Two small gears in a servo each turn on a fixed pin, and one pin should serve both places. Take the top of the aluminium roof as zero.

- The roof is 1.0 mm thick with a 2.0 mm through hole. A motor lies flat against its underside, so nothing may come through.
- The gears have 1.5 mm bores, which heat treatment and pressing may close by up to 0.015 mm. They are 3.05 and 2.95 mm long, and their lower faces must run 0.3 mm above the roof. Their ends press lightly down.
- A cover takes the pin's upper end in a 1.51 mm seat, which begins at 3.35 or 3.45 mm and ends at 4.3 mm.
- Worst side load: 60 N at 1.05 mm and 14 N at 2.7 mm. Speed up to 18,400 rpm, greased.

6,000 pins a year.

Wear matters more than strength here. Even with its top free, the pin would see about 78 N mm / 0.31 mm³ = 250 MPa. It is turned from 100Cr6, hardened and ground.

The running part is 1.47 mm, so a bore that has closed by 0.015 mm still has 0.015 mm for grease. It ends at 4.2 mm, 0.1 mm short of the seat's end.

The foot is thicker, 2.015 mm, for a light press in the 2.0 mm hole. It is 0.95 mm long and stays just inside the roof. So short a foot would not hold the pin upright for long, and the cover's seat shares the load.

A collar, 2.5 mm across and 0.3 mm high, stops the press at the right depth, sets the gear's height and takes its end thrust. Both ends have 0.1 mm chamfers to start them in their holes.

The model, in OpenSCAD:

```openscad
// Short pin.

$fn = 96;

ROOF = 21.3;
PIN_BORE = 1.5;
PIN_PLAY = 0.03;  // the gears run greased on the pins; hardening and the wheel's press may take half of the play
SHORT_PIN_TOP = 25.5;
PIN_CHAMFER = 0.1;
COLLAR_D = 2.5;  // each pin is pressed in up to its collar, which also takes the gear's end thrust
COLLAR_HEIGHT = 0.3;
FOOT_HOLE = 2;
FOOT_GRIP = 0.015;
SHORT_FOOT = 0.95;
PIN_D = PIN_BORE - PIN_PLAY;
FOOT_D = FOOT_HOLE + FOOT_GRIP;

foot = SHORT_FOOT;
length = SHORT_PIN_TOP - ROOF;

module pin() {
    rotate_extrude()
        polygon([
            [0, -foot],
            [FOOT_D / 2 - PIN_CHAMFER, -foot],
            [FOOT_D / 2, -foot + PIN_CHAMFER],
            [FOOT_D / 2, 0],
            [COLLAR_D / 2, 0],
            [COLLAR_D / 2, COLLAR_HEIGHT],
            [PIN_D / 2, COLLAR_HEIGHT],
            [PIN_D / 2, length - PIN_CHAMFER],
            [PIN_D / 2 - PIN_CHAMFER, length],
            [0, length]
        ]);
}

pin();
```
